Medicines and lab samples, up to 10 kg and at least 18 litres, ride in an open container that staff lift straight out of a delivery robot and wash. It hangs in a shelf opening of 274.4 × 398.4 mm with 36.2 mm corner radii.

Taking the opening's centre and the shelf's top as datum, a guard over the electronics lies 223 mm down. Above the shelf there are upright boards 145 mm to each side, hinge supports from 208 mm forward and a latch from 210 mm back. Spills must stay inside, and it is wiped with disinfectant. Finger ledges are added to it later. The workshop needs five a year.

A container for samples should have no seam to leak or hold dirt, which rules out gluing it up from sheet. Vacuum forming gives one seamless bowl, and a simple plug is affordable for five a year. I use ABS with a 2.1 mm wall. That is the mean: forming stretches the sheet to about three times its area, so it must start about 6 mm thick. The floor touches the plug first and stays thicker, and the walls come out thinner towards the rim.

The bowl is 272 × 396 mm at the top, 1.2 mm clear of the opening on each side, and 210 mm deep, so it hangs 13 mm above the guard. The walls taper by 3°, to release from the plug and to lift out of the shelf without jamming. Outer radii of 35 mm at the corners, which the taper narrows to 24 mm at the bottom, and 20 mm round the floor's edge limit how far the sheet thins, and leave no sharp corner to clean. That holds about 20 litres.

An 8 mm rim all round carries the load on the shelf. It is 288 × 412 mm overall, which stays inside the side boards and clear of the latch.

CAD program (build123d, mm):

```python
"""Tub."""

from build123d import *

EDGE = 0.5
TUB = (272, 396, 210)
TUB_R = 35
TUB_FLOOR_R = 20
TUB_DRAFT = 3
TUB_WALL = 2.1
TUB_RIM = 8


def tub_form(wall):
    """The tub's bowl, wall inside its outer face; its top lies wall above the rim's underside."""
    with BuildPart() as bowl:
        with BuildSketch(Plane.XY.offset(wall)):
            RectangleRounded(TUB[0] - 2 * wall, TUB[1] - 2 * wall, TUB_R - wall)
        extrude(amount=-TUB[2], taper=TUB_DRAFT)
        fillet(bowl.edges().group_by(Axis.Z)[0], TUB_FLOOR_R - wall)
    return bowl.part


with BuildPart() as tub:
    with BuildSketch():
        RectangleRounded(TUB[0] + 2 * TUB_RIM, TUB[1] + 2 * TUB_RIM, EDGE)
    extrude(amount=TUB_WALL)
    add(tub_form(0))
    add(tub_form(TUB_WALL), mode=Mode.SUBTRACT)

result = tub.part
```
